- Job: close a micro servo's gear space, carry its output and bolt it to a panel. One per servo, a million a year.
- Datum: middle of the lower rim, on the panel's face; x along the length, z up, mm.
- Panel: opening 23.7 x 13, two 2 mm screws 27.8 apart.
- Case below: 23.0 x 12.3, with 1 mm high lugs whose outer faces lie 20.8 and 10.1 apart.
- Output at x -5.3: wheel 9.5 across up to z 9.1, then a 4.9 journal to z 11.1. A 45 degree dog at radius 3.35 to 4.74 rises to z 9.95, pointing to -x at neutral. It must stop 95 degrees each way.
- Horn on the output: its collar, 6.0 across, turns at z 11.2, just over the tower, which takes the 30 N push that fits it.
- Gear pin at x 0.7: 1.2 across, top at z 10.4. Wheels up to 9.9 across turn on both axes below z 4.6; a 3.9 pinion rises to z 9.1 on the pin.
- Four 1 mm tapping screws at x ±10.1, y ±4.75 reach z 5.2.
- Stall: 0.147 N m; sideways, up to 36 N at the last mesh and 10.5 N at the arm, z 15.

The wide wheels end low and only the output and one pinion go higher, so the roof steps up into a round tower with a small lobe beside it. It is one ABS moulding, pin-gated in a dimple between the two, where the wall is thickest.

The tower's roof is the bearing: a 4.96 mm bore, 1.85 mm long less its lead-in. A blind socket of 1.23 mm in the lobe holds the pin's top. A groove in the same roof lets the dog swing, and its ends are the stops. At stall the dog presses there with about 36 N on 1 mm², near what ABS bears, so the stops are for faults only.

The ears are 2.5 mm thick. Hollowing them 1.3 mm from below leaves a 1.2 mm skin, close to the other walls, with a rim that rests on the panel. The case screws cut their own thread 5.2 mm deep, in 0.8 mm pilots of 5.8 mm.

CAD program (build123d, mm):

```python
"""Top cover. Gear housing with tower, lobe and ears. Origin: middle of the lower rim.
The constants' heights count from the servo's base; the rim lies at UPPER_SEAM."""

from collections import namedtuple
from math import cos, radians, sin, tan
from build123d import *

LENGTH = 23.2
WIDTH = 12.5
CORNER_R = 0.9
WALL = 1.05
DECK = 1.2
INSIDE_R = 0.3
DRAFT = 0.5
LOWER_SEAM, UPPER_SEAM, SHOULDER, TOWER_TOP = 5.2, 15.7, 22.4, 26.8
CEILING = SHOULDER - DECK
TOWER_ROOF = TOWER_TOP - 0.95
TOWER_D, TOWER_BORE_D, TOWER_BLEND_R, TOWER_EDGE_R = 12.1, 10.0, 0.3, 0.2
LOBE_D, LOBE_BORE_D = 5.9, 4.2
ROOF_RIB_X, ROOF_RIB_W, ROOF_RIB_H = 3.9, 0.6, 0.2
EAR_SPAN, EAR_WIDTH, EAR_T, EAR_CORNER_R = 32.5, 11.9, 2.5, 0.2
EAR_HOLE_PITCH, EAR_HOLE_D, EAR_SLOT = 27.8, 2.1, 1.3
EAR_RIM, EAR_POCKET_DEPTH = 0.9, 1.3
DIMPLE_D = 1.3
DIMPLE_DEPTH = 0.3
TOWER_GATE_X = -1.1
SCREW_PITCH = (20.2, 9.5)
SCREW_L = 20
SCREW_PILOT_D = 0.8
RECESS_DEPTH = 0.9
COLUMN_D = 3.1
CLOSE_PLAY = 0.03
JOURNAL_PLAY = 0.06
SEAT_PLAY = 0.1
END_PLAY = 0.15
LEAD_IN = 0.3
Mesh = namedtuple("Mesh", "pinion wheel module addenda")
MESH_4 = Mesh(8, 24, 0.375, (1.2, 0.65))
OUTPUT_X = -5.3
PIN_X = OUTPUT_X + MESH_4.module * (MESH_4.pinion + MESH_4.wheel) / 2
Gear = namedtuple("Gear", "z face height")
GEAR_2 = Gear(17.0, 1.0, 3.45)
PIN_D = 1.2
PIN_L = 14
PIN_Z = 12.1
WHEEL_ROOM_D = 10.4
OUTPUT_Z, OUTPUT_FACE = GEAR_2.z + GEAR_2.height + END_PLAY, 4.2
JOURNAL_D, BEARING_Z, THRUST_D = 4.9, OUTPUT_Z + OUTPUT_FACE + END_PLAY, 6.4
TRAVEL, OVERTRAVEL = 90, 5  # each way from neutral, and on to the hard stops
DOG_R = MESH_4.module * (MESH_4.wheel / 2 + MESH_4.addenda[1])
DOG_ANGLE = 3 * 360 / MESH_4.wheel
UP = (Align.CENTER, Align.CENTER, Align.MIN)


def lean(height):
    """How far a drafted face moves over this height."""
    return height * tan(radians(DRAFT))


def girth(z, inset=0):
    """Length and width of the case at height z, this far inside its skin."""
    less = 2 * (lean(abs(z - LOWER_SEAM)) + inset)
    return LENGTH - less, WIDTH - less


def polar(radius, angle):
    return radius * cos(radians(angle)), radius * sin(radians(angle))


def drafted_round(diameter, z0, z1, places=((0, 0),), mode=Mode.ADD):
    """Round bosses or holes that have this diameter at z0 and narrow toward z1."""
    ends = diameter / 2, diameter / 2 - lean(abs(z1 - z0))
    with Locations(*[(x, y, min(z0, z1)) for x, y in places]):
        Cone(*(ends if z1 > z0 else ends[::-1]), abs(z1 - z0), align=UP, mode=mode)


def drafted(outline, z0, z1, mode=Mode.ADD, angle=DRAFT):
    """A prism that has this outline at z0 and narrows toward z1."""
    foot = Plane((0, 0, z0), z_dir=(0, 0, z1 - z0))
    with BuildPart(mode=Mode.PRIVATE) as prism:
        extrude(outline.moved(Location((0, 0, z0))), amount=abs(z1 - z0), dir=foot.z_dir)
        draft(prism.faces().sort_by(Axis.Z)[1:-1], foot, angle)
    add(prism.part, mode=mode)


def drafted_block(length, width, z0, z1, places=((0, 0),), mode=Mode.ADD, angle=DRAFT):
    """Ribs or pockets that have this size at z0 and narrow toward z1."""
    for place in places:
        with BuildSketch(mode=Mode.PRIVATE) as foot:
            with Locations(place):
                Rectangle(length, width)
        drafted(foot.sketch, z0, z1, mode, angle)


def facing_down(x, y, z):
    """An underside, from which a hole goes up."""
    return Plane((x, y, z), z_dir=(0, 0, -1))


def led_hole(diameter, depth, lead_in=LEAD_IN):
    """A hole with a lead-in at its mouth."""
    CounterSinkHole(diameter / 2, (diameter + lead_in) / 2, depth, 60)


def dimples(z, way, places):
    """Hollows for the pin gates' scars, sunk upward (1) or downward (-1) from a face."""
    drafted_round(DIMPLE_D, z, z + way * DIMPLE_DEPTH, places, Mode.SUBTRACT)


def case_outline(z, inset=0):
    with BuildSketch(mode=Mode.PRIVATE) as outline:
        RectangleRounded(*girth(z, inset), CORNER_R - lean(abs(z - LOWER_SEAM)) - inset)
    return outline.sketch


def tower_outline(tower_d, lobe_d):
    """The round tower over the output, run together with the lobe over the gear pin."""
    with BuildSketch(mode=Mode.PRIVATE) as outline:
        with Locations((OUTPUT_X, 0)):
            Circle(tower_d / 2)
        with Locations((PIN_X, 0)):
            Circle(lobe_d / 2)
        fillet([v for v in outline.vertices() if abs(v.Y) > 1], TOWER_BLEND_R)
    return outline.sketch


SCREWS = [(i * SCREW_PITCH[0] / 2, j * SCREW_PITCH[1] / 2) for i in (-1, 1) for j in (-1, 1)]
OUTPUT_AXIS = [(OUTPUT_X, 0)]
PIN_AXIS = [(PIN_X, 0)]
TOWER_GATES = [(TOWER_GATE_X, 0)]


def sector(inner, outer, start, end):
    """Part of a ring between two angles."""
    with BuildSketch() as ring:
        with BuildLine():
            CenterArc((0, 0), inner, start, end - start)
            CenterArc((0, 0), outer, start, end - start)
            Line(polar(inner, start), polar(outer, start))
            Line(polar(inner, end), polar(outer, end))
        make_face()
    return ring.sketch


def room_with_columns(length, width, rim, floor, columns):
    """The hollow of a case piece, from its open rim to its floor, less the columns that stand in it."""
    with BuildSketch(mode=Mode.PRIVATE) as outline:
        Rectangle(length, width)
        with Locations(*columns):
            Circle(COLUMN_D / 2, mode=Mode.SUBTRACT)
        fillet(outline.vertices(), INSIDE_R + 0.1)
    with BuildPart(mode=Mode.PRIVATE) as room:
        drafted(outline.sketch, rim, floor)
        fillet(room.edges().group_by(Axis.Z)[-1 if floor > rim else 0], INSIDE_R)
    return room.part


shoulder, ceiling, top, roof, bearing = (z - UPPER_SEAM for z in (SHOULDER, CEILING, TOWER_TOP, TOWER_ROOF, BEARING_Z))
with BuildPart() as cover:
    drafted(case_outline(UPPER_SEAM), 0, shoulder)
    with BuildSketch(mode=Mode.PRIVATE) as ears:
        RectangleRounded(EAR_SPAN, EAR_WIDTH, EAR_CORNER_R)
    drafted(ears.sketch, 0, EAR_T)
    with BuildSketch():
        with GridLocations(EAR_HOLE_PITCH, 0, 2, 1):
            Circle(EAR_HOLE_D / 2)
        with GridLocations(EAR_SPAN, 0, 2, 1):
            Rectangle(EAR_SPAN - EAR_HOLE_PITCH, EAR_SLOT)
    extrude(amount=EAR_T, mode=Mode.SUBTRACT)
    # The ears are hollowed from below, inside a rim and round their holes
    with BuildSketch() as pockets:
        Rectangle(EAR_SPAN - 2 * EAR_RIM, EAR_WIDTH - 2 * EAR_RIM)
        Rectangle(girth(UPPER_SEAM)[0], EAR_WIDTH, mode=Mode.SUBTRACT)
        Rectangle(EAR_SPAN, EAR_SLOT + 2 * EAR_RIM, mode=Mode.SUBTRACT)
        with GridLocations(EAR_HOLE_PITCH, 0, 2, 1):
            Circle(EAR_HOLE_D / 2 + EAR_RIM, mode=Mode.SUBTRACT)
        fillet(pockets.vertices(), EAR_CORNER_R)
    extrude(amount=EAR_POCKET_DEPTH, mode=Mode.SUBTRACT)
    drafted(tower_outline(TOWER_D, LOBE_D), shoulder, top)
    add(room_with_columns(*girth(UPPER_SEAM, WALL), 0, ceiling, SCREWS), mode=Mode.SUBTRACT)
    # The walls are eased where the wheels pass
    drafted_round(WHEEL_ROOM_D, 0, ceiling, OUTPUT_AXIS + PIN_AXIS, Mode.SUBTRACT)
    drafted(tower_outline(TOWER_BORE_D, LOBE_BORE_D), ceiling - 2 * INSIDE_R, bearing, Mode.SUBTRACT)
    drafted_block(ROOF_RIB_W, girth(SHOULDER, WALL / 2)[1], ceiling, ceiling - ROOF_RIB_H, [(ROOF_RIB_X, 0)])
    # The output's dog runs in a groove of the tower's roof, whose ends stop it
    swing = TRAVEL + OVERTRAVEL + DOG_ANGLE / 2
    with BuildSketch(Plane.XY.offset(bearing)):
        with Locations(*OUTPUT_AXIS):
            add(sector(THRUST_D / 2, DOG_R + END_PLAY, 180 - swing, 180 + swing))
    extrude(amount=roof - bearing, mode=Mode.SUBTRACT)
    # The output's bearing, the pin's socket in the lobe, and the screws' pilots
    with Locations(facing_down(OUTPUT_X, 0, bearing)):
        led_hole(JOURNAL_D + JOURNAL_PLAY, top - bearing)
    with Locations(facing_down(PIN_X, 0, bearing)):
        led_hole(PIN_D + CLOSE_PLAY, PIN_Z + PIN_L + SEAT_PLAY - BEARING_Z, LEAD_IN / 2)
    with Locations(*[facing_down(x, y, 0) for x, y in SCREWS]):
        led_hole(SCREW_PILOT_D, RECESS_DEPTH + SCREW_L + 2 * LEAD_IN - UPPER_SEAM)
    fillet(cover.faces().sort_by(Axis.Z)[-1].outer_wire().edges(), TOWER_EDGE_R)
    dimples(top, -1, TOWER_GATES)

result = cover.part
```
